- Joins a stabilised camera head to the four rubber mounts it hangs from, under a rope carriage.
- Datum: the head's pan axis and this part's underside; x across the carriage, y along it.
- Below, in the middle: the head's neck, 130 mm across, with a spigot of 100.9 mm standing up 2.5 mm, and six M8 threads evenly round a 112 mm circle, two of them on the x axis.
- Below, outside: four mounts of 40 mm with M8 threads, at x ±76 and y ±64 mm.
- Two M6 eye bolts for a safety tether, with nuts below, clear of the neck and mounts.
- Room: fixed plates at y ±90 mm. Sleeves 20 mm across run over it along y, at x 0 and ±75 mm. Their undersides are 20 mm above the datum, and nothing may touch them while the head sways.
- Load: 450 N along y in an emergency stop, 217 mm below the datum, plus 22.5 kg of head.
- Two a year, outdoors.

Height is short, since the outer sleeves run right over the mounts' screws. An 8 mm plate with button heads of 4.4 mm reaches 12.4 mm, which leaves 7.6 mm for sway. The neck's screws stand between the sleeves.

That thickness is enough. In a stop a mount pushes with about 440 N, some 43 mm outside the neck's screws. On a strip 60 mm wide that bends the plate to about 30 MPa, which 6061-T6 carries easily.

The outline, 184 x 164 mm, is laser cut and leaves 8 mm to the fixed plates. Milling then adds a recess in the underside, 101 mm across and 3 mm deep, that centres the neck's spigot, so the screws only have to clamp. The middle stays closed.

The tether's two threads are at x -40 and y ±64 mm. That is 75 mm from the axis, far enough out for their nuts to pass the neck.

The part in FreeCAD (millimetres):

```python
"""Head ring."""

from math import cos, radians, sin

import FreeCAD as App
import Part
from FreeCAD import Vector

ISOLATOR_AT = (76, 64)
HEAD_RING, HEAD_RING_T, HEAD_RING_RECESS = (184, 164), 8, 3
TETHER_AT = (-40, 64)
NECK_PCD = 112
NECK_SPIGOT = 101
CLEAR = {3: 3.4, 4: 4.5, 5: 5.5, 6: 6.6, 8: 9, 10: 11, 12: 13.5, 16: 17.5}
DOWN = Vector(0, 0, -1)


def circle_of(count, pcd, z=0, start=0):
    return [Vector(pcd / 2 * cos(radians(start + k * 360 / count)), pcd / 2 * sin(radians(start + k * 360 / count)), z) for k in range(count)]


def square_of(x, y, z=0):
    return [Vector(s * x, t * y, z) for s in (-1, 1) for t in (-1, 1)]


def drill(shape, places, d, depth, direction=DOWN):
    return shape.cut([Part.makeCylinder(d / 2, depth, p, direction) for p in places])


TETHER_SPOTS = [Vector(TETHER_AT[0], s * TETHER_AT[1], HEAD_RING_T) for s in (-1, 1)]

length, width = HEAD_RING
part = Part.makeBox(length, width, HEAD_RING_T, Vector(-length / 2, -width / 2, 0))
part = part.makeFillet(16, [e for e in part.Edges if e.BoundBox.ZLength > HEAD_RING_T / 2])
part = drill(part, [Vector(0, 0, 0)], NECK_SPIGOT, HEAD_RING_RECESS, Vector(0, 0, 1))
part = drill(part, circle_of(6, NECK_PCD, HEAD_RING_T), CLEAR[8], HEAD_RING_T)
part = drill(part, TETHER_SPOTS, 6, HEAD_RING_T)
part = drill(part, square_of(*ISOLATOR_AT, HEAD_RING_T), CLEAR[8], HEAD_RING_T)

result = part
Part.show(result)
```
